- Leads milk from a float chamber down into the hollow stem of a drum that spins at 9,000 rpm, and sets the flow.
- Datum: the inside of the chamber's floor, z = 0, on the axis.
- Chamber: floor 0.6 mm thick, with a 7 mm hole. A float with feet rests on this floor, so nothing may stand above it.
- Milk level: held at about z 16.
- Stem: 11.5 mm bore, open at z -5.7, level with the top of a nut 30 mm across. The milk gathers below z -41.
- The stem can stand 1.55 mm off the chamber's axis and must never be touched.
- Flow wanted: 50 L/h of milk at 35-40 °C.
- Washed daily with the chamber.
- One per machine, 3,000 machines a year.

Flow and clearance pull against each other, since both come out of the stem's 11.5 mm bore. The tube ends at z -24, so the milk stands 40 mm above its mouth. A 5.2 mm bore then passes 21.2 mm² × 0.89 m/s × 0.74 = 50 L/h. The coefficient of 0.74 is an estimate to be tested.

With a wall of 0.5 mm the tube is 6.2 mm across. That leaves 2.65 mm all round in the stem, against 1.55 mm of possible offset. It reaches 18 mm into the stem, well above the gathered milk.

I turn and drill it from 304 bar in one set-up, to be welded to the chamber. A short spigot fills the floor's hole and ends flush inside. A collar 19 mm across lies against the floor's underside and keeps the tube square. The collar's lower face stays 4.1 mm above the spinning nut.

The part in CadQuery (millimetres):

```python
"""Feed tube."""

import cadquery as cq

SHELL_T = 0.6
TUBE_SPIGOT = 7
TUBE_BORE, TUBE_R, TUBE_L, TUBE_COLLAR_R = 5.2, 3.1, 24, 9.5  # meters about 50 L/h under 40 mm of milk

tube = (
    cq.Workplane("XZ")
    .moveTo(0, -TUBE_L)
    .lineTo(TUBE_R, -TUBE_L)
    .lineTo(TUBE_R, -1.6 - 1)
    .tangentArcPoint((TUBE_R + 1, -1.6), relative=False)
    .lineTo(TUBE_COLLAR_R, -1.6)
    .lineTo(TUBE_COLLAR_R, -SHELL_T)
    .lineTo(TUBE_SPIGOT / 2 - 0.05, -SHELL_T)
    .lineTo(TUBE_SPIGOT / 2 - 0.05, 0)
    .lineTo(0, 0)
    .close()
    .revolve(360, (0, 0), (0, 1))
    .faces(">Z")
    .workplane(origin=(0, 0, 0))
    .hole(TUBE_BORE)
)

result = tube
```
